Two of these halves form a collar on a 16 kA conductor and hold back its clamping springs. Heights are from the lower face of the conductor's groove.

- Groove: 224 mm diameter at the bottom, 24.3 mm wide; the conductor beside it is 237 mm. The halves slide in from opposite sides.
- Six M8 × 40 jack screws per half, on a 142.5 mm radius, at 15° from the split line and then every 30°. They enter from below and have 14 mm heads.
- With the heads seated, the tips must stand at 40, because this sets the spring force.
- Each screw pushes up on the springs with as much as 6.3 kN.
- The ring above begins at 33.
- The collar passes a 360 mm opening and sits in hot oil.

Quantity: 600 halves a year.

The conductor's field rules out magnetic steel, while loaded M8 threads favour something stronger than aluminium. Stainless 304 answers both. The half is cut from plate, ground on both faces, drilled and tapped, and its outline is then milled.

It is 24 mm thick, 0.3 less than the groove, so it slides in. The bore is 224.4 mm and leaves a 6.3 mm wide land on the groove's lower face. The mean pressure there is about 38,000 / 2,280 = 17 MPa. It will be higher in the middle of the half, because the screws push further out and tend to tilt it.

The outside is 302 mm. After its chamfer, the flat face just supports the 14 mm heads. With that face at the datum, 40 mm screws put their tips at 40.

The lowest 8 mm of each hole is opened to 8.5 mm, and 16 mm of thread remains. A 2 mm gap between the halves lets both reach home.

CAD program (FreeCAD, mm):

```python
"""Retaining ring half."""

import math

import FreeCAD as App
import Part
from FreeCAD import Vector

EDGE = 1.5  # chamfer of rims
RETAINER_R = 151
RETAINER_T = 24
RETAINER_GAP = 2
SPRINGS, SPRING_CIRCLE_R, SPRING_START = 12, 142.5, 15
JACK_D = 8
JACK_CLEAR_D, JACK_CLEAR_DEPTH = 8.5, 8
GROOVE_R = 112
RETAINER_BORE_R = GROOVE_R + 0.2

half = Part.makeCylinder(RETAINER_R, RETAINER_T)
rims = [e for e in half.Edges if isinstance(e.Curve, Part.Circle)]
half = half.makeChamfer(EDGE, rims)
half = half.cut(Part.makeCylinder(RETAINER_BORE_R, RETAINER_T + 2, Vector(0, 0, -1)))

for i in range(SPRINGS):
    angle = math.radians(SPRING_START + i * 360 / SPRINGS)
    x = SPRING_CIRCLE_R * math.cos(angle)
    y = SPRING_CIRCLE_R * math.sin(angle)
    half = half.cut(Part.makeCylinder(JACK_D / 2, RETAINER_T + 2, Vector(x, y, -1)))
    half = half.cut(
        Part.makeCylinder(JACK_CLEAR_D / 2, JACK_CLEAR_DEPTH + 1, Vector(x, y, -1))
    )

# keep the half on the -y side of the gap
other_half = Part.makeBox(
    4 * RETAINER_R,
    2 * RETAINER_R,
    2 * RETAINER_T,
    Vector(-2 * RETAINER_R, -RETAINER_GAP / 2, -RETAINER_T / 2),
)
half = half.cut(other_half).removeSplitter()

result = half
Part.show(result)
```
